A parent fits the arms of a drawing toy by hand. The arm's plug goes into a link on the body, and this part then pulls the two together and holds them. Distances are in mm along the link's axis, from the link's end face, positive toward the arm.

- Link: outside thread M16 x 1.5 from -7.4 to -3.4, then a plain nose 13.9 across up to the face.
- Arm: a flange 14 across, from 0.3 to 2.6. Behind it the arm is 11.6 across up to 3.6, then a bar 11 x 5.6 that starts to bend at 4.3, at 21.5 radius.
- The flange is fixed to the arm last, so this part goes on over the plug, which passes a 12 mm hole, and stays captive.
- It must back off clear of the thread while the plug is still seated.
- Load: 10 N pressed on the arm bends the joint by 188 N mm.
- 200,000 a year, turned by dry fingers.

Since the link already has a thread and the arm a flange, a union nut is the direct answer. It pulls along the axis without turning the arm. I mould it in ABS, with a core that is unscrewed from the thread.

An unbroken lip, 1.5 mm thick with a 12 mm hole, bears on the flange over π/4 x (14² - 12²) = 41 mm². As a ring in bending it has I = π/64 x (14⁴ - 12⁴) = 868 mm⁴, so the 188 N mm add at most 188 x 7 / 868 = 1.5 MPa at its edge, which is little for ABS.

The thread engages over 4 mm, under three turns. Behind it the bore is 14.3 mm, so the 14 mm flange passes. The link's 13.9 mm nose fits inside the thread's core and centres the nut before the thread catches. The bore only narrows from mouth to lip, so the core comes out if the nut is kept from turning.

Beyond the lip, a skirt opens to 14.6 mm. It hides the arm's root and clears its bend when the nut slides back. Outside, the nut is 15 mm long, with an 18.8 mm band for the fingers. If it were round and smooth all over, nothing in the mould would keep it from turning with the core, and dry fingers would get little grip. So the 16.8 mm neck on the arm's side of the band has twelve ribs along the axis, 0.9 mm high and 1 mm wide. They hold the nut in the mould while the core unscrews, and fingertips laid over band and neck press in between them. At 16.8 + 2 x 0.9 = 18.6 mm they stay within the band's 18.8 mm. The band itself has no room for ribs: when the arm is lifted and swings fully forward, it passes only about 0.5 mm under the ear on the toy's body.

CAD program (build123d, mm):

```python
"""Collar. A union nut, M16 x 1.5. Its origin lies in its inner face, at -7.7 from the link's end face, its axis along Z toward the arm. Names that end in _X count from the shoulder axis that the link turns on. The bore only narrows from the mouth to the lip, so the core can be unscrewed."""

import math
from build123d import *

RIB_DRAFT = 0.6  # degrees, on the bore and the outside
LEAD_IN = 0.4
COLLAR_X, COLLAR_L, COLLAR_BAND, COLLAR_D, COLLAR_NECK_D = 56, 15, 9, 18.8, 16.8
THREAD_D, THREAD_PITCH, THREAD_L = 16, 1.5, 4  # M16 x 1.5 on the inner link's head; the collar backs off further than this thread is long
HEAD_X = 56.3
JOINT_X = 63.7
COLLAR_BORE = 14.3
FLANGE_T = 2.3
FLANGE_GAP = 0.3
LIP_BORE, COLLAR_LIP, SKIRT_BORE = 12, 1.5, 14.6  # the collar's unbroken lip, and the skirt that clears the arm's bend
GRIP_RIBS, GRIP_RIB_H, GRIP_RIB_W = 12, 0.9, 1  # along the neck; they stay within the band's diameter
FLANGE_X = JOINT_X + FLANGE_GAP
COLLAR_THREAD_L = HEAD_X + THREAD_L + THREAD_PITCH - COLLAR_X
LIP_Z = FLANGE_X + FLANGE_T - COLLAR_X


def lean(height, angle=RIB_DRAFT):
    """What a drafted face gains over that height."""
    return abs(height) * math.tan(math.radians(angle))


def turned(points, plane=Plane.XZ, axis=Axis.Z, mode=Mode.ADD):
    """Revolves a polygon; a third number on a corner rounds it, or if negative chamfers it."""
    with BuildSketch(plane) as profile:
        Polygon(*[p[:2] for p in points], align=None)
        for x, y, radius in (p for p in points if len(p) == 3):
            (fillet if radius > 0 else chamfer)(profile.vertices().sort_by_distance((x, y, 0))[0], abs(radius))
    revolve(profile.sketch, axis, mode=mode)


r, back, relief = THREAD_D / 2, LIP_Z + COLLAR_LIP, COLLAR_THREAD_L + 0.8
outside = [(COLLAR_D / 2 - lean(COLLAR_BAND), 0, 0.4), (COLLAR_D / 2, COLLAR_BAND - 0.6), (COLLAR_NECK_D / 2 + lean(COLLAR_L - COLLAR_BAND), COLLAR_BAND + 0.2), (COLLAR_NECK_D / 2, COLLAR_L, 0.4)]
inside = [(SKIRT_BORE / 2, COLLAR_L), (SKIRT_BORE / 2 - 0.5, back), (LIP_BORE / 2, back, -LEAD_IN), (LIP_BORE / 2, LIP_Z), (COLLAR_BORE / 2, LIP_Z),
          (COLLAR_BORE / 2 + lean(LIP_Z - relief), relief), (r, COLLAR_THREAD_L), (r + lean(COLLAR_THREAD_L), 0, -0.3)]
with BuildPart() as collar:
    turned(outside + inside)
    # Ribs that keep the collar from turning with the core, and give the fingers a grip; they grow out of the band
    root, tip = COLLAR_BAND - 0.6, COLLAR_L - 0.5
    with BuildSketch(Plane.XY.offset(root)):
        with PolarLocations(COLLAR_NECK_D / 2, GRIP_RIBS):
            Rectangle(2 * (GRIP_RIB_H + lean(tip - root)), GRIP_RIB_W + 2 * lean(tip - root))
    extrude(amount=tip - root, taper=RIB_DRAFT)

result = collar.part
```
